Please design the iron body that carries the magnets of a 14-pole rotor. It turns at up to 3,000 rpm and passes 0.84 N m at peak to its shaft.

Neighbours, all about the shaft's axis and starting at the core's front end:
- Shaft seat, 10.03 mm across and 18 mm long, with a shoulder at the front. The core goes on from the rear and must hold without a key.
- Fourteen magnets, each 5 mm wide, 18 mm long and 2.5 mm thick at its middle, with a flat underside. They are bonded on a glue line of 0.05 mm.
- A thin sleeve of 28.0 mm bore, slid over the magnets and bonded. It needs about 0.1 mm of room a side.

The core is also the path for the flux from magnet to magnet. It sits in a closed, warm motor. Quantity: 1,500 a year.

Magnets with flat undersides want flat seats, so the core is a prism of fourteen sides. It turns with its magnets and sees a nearly steady flux, so it can be solid steel and needs no laminations. Free-cutting 11SMnPb30 suits the milling.

The size follows from the sleeve: 28.0 less 0.1 mm of room a side, less two magnets and two glue lines, leaves 22.7 mm across flats. Each flat is then 22.7 × tan(180°/14) = 5.18 mm wide, just enough for a 5 mm magnet.

Flats and bore are milled in one set-up on a sawn slug, so that the magnets run true to the shaft; the gripped end is then faced off. The bore is 10 mm, 0.03 mm under the shaft's seat, and the press fit carries the torque. Both its ends have a 0.3 mm chamfer to start the pressing. The core is 18 mm long, as the magnets are.

CAD program (build123d, mm):

```python
"""Rotor core."""

from build123d import *

EDGE = 0.3
LAMINATIONS, LAMINATION_T = 36, 0.5
STACK = LAMINATIONS * LAMINATION_T
POLES = 14
CORE_AF = 22.7
CORE_BORE = 10


def rims(part, *places):
    """The round edges about the axis at these (diameter, z)."""
    return [e for e in part.edges().filter_by(GeomType.CIRCLE)
            if any(abs(2 * e.radius - d) < 1e-3 and (e.arc_center - Vector(0, 0, z)).length < 1e-3 for d, z in places)]


with BuildPart() as core:
    with BuildSketch():
        RegularPolygon(CORE_AF / 2, POLES, major_radius=False, rotation=180 / POLES)
    extrude(amount=STACK)
    Hole(CORE_BORE / 2)
    chamfer(rims(core, (CORE_BORE, 0), (CORE_BORE, STACK)), EDGE)

result = core.part
```
